A gas strut on a robot swings on two fixed pins, and each needs a retainer that keeps the strut's roller bearing in place. That makes 600 a year.

The pin is 50 mm across with a 1 mm chamfer, and has a hole for an M16 screw through its middle. The bearing's inner ring, 50 bore and 65 outside, sits on it and ends 0.1 mm beyond the pin's end face. The retainer must grip that ring, yet the screw's full preload has to go into the pin. The outer ring swings and must stay free. A cap closes the space beyond, 72 across and 28 mm deep, which also has to hold the screw's 16 mm head. Greased and closed in.

A thick turned washer can do both jobs. It first meets the inner ring and, as the screw tightens, dishes by 0.1 mm until it seats on the pin's end. From there on the pin takes the preload, so the ring is nipped but not crushed.

The outside is 60: it covers most of the ring's end face and stays inside its 65, so it can't rub on the swinging half. The bore is 17.5, for the M16. At 6 mm of C45 it can bend that tenth and still spread the screw head's force. With the head it stands 22 mm high, which leaves 6 under the cap. The outer edges are chamfered.

The model, in build123d:

```python
"""Pin washer."""

import math
from build123d import *

CLEAR = {3: 3.4, 4: 4.5, 5: 5.5, 6: 6.6, 8: 9, 10: 11, 12: 13.5, 16: 17.5}


def corners(points):
    """Each corner with the ways to its neighbours, and its radius."""
    spots = [Vector(*p[:2]) for p in points]
    for k, (p, spot) in enumerate(zip(points, spots)):
        yield spot, (spots[k - 1] - spot).normalized(), (spots[(k + 1) % len(spots)] - spot).normalized(), p[2] if len(p) > 2 else 0


def outline(points):
    runs = []
    for spot, a, b, r in corners(points):
        half = math.radians(a.get_angle(b)) / 2
        runs.append((spot + a * (r / math.tan(half)), spot + (a + b).normalized() * (r / math.sin(half) - r), spot + b * (r / math.tan(half)), r))
    edges = []
    for (start, middle, end, r), after in zip(runs, [*runs[1:], runs[0]]):
        if r:
            edges.append(Edge.make_three_point_arc(start, middle, end))
        if (after[0] - end).length > 1e-5:
            edges.append(Edge.make_line(end, after[0]))
    return Face(Wire(edges))


def spin(at, points, mode=Mode.ADD):
    """Revolves an outline of (radius, height) about the plane's normal."""
    section = Plane(at.origin, at.x_dir, at.x_dir.cross(at.z_dir)) * outline(points)
    return revolve(section, Axis(at.origin, at.z_dir), mode=mode)


def machine(cuts):
    add([tool for cut in cuts for tool in cut.tools()], mode=Mode.SUBTRACT)


def eased(points):
    return [tuple(p)[:2] for spot, a, b, c in corners(points) for p in ((spot + a * c, spot + b * c) if c else (spot,))]


def pin_washer_profile():
    return eased([(CLEAR[16] / 2, 0), (30, 0, 0.5), (30, 6, 1), (CLEAR[16] / 2, 6)])


profile = pin_washer_profile()
cuts = ()

with BuildPart() as part:
    spin(Plane.XY, profile)
    if cuts:
        machine(cuts)

result = part.part
```
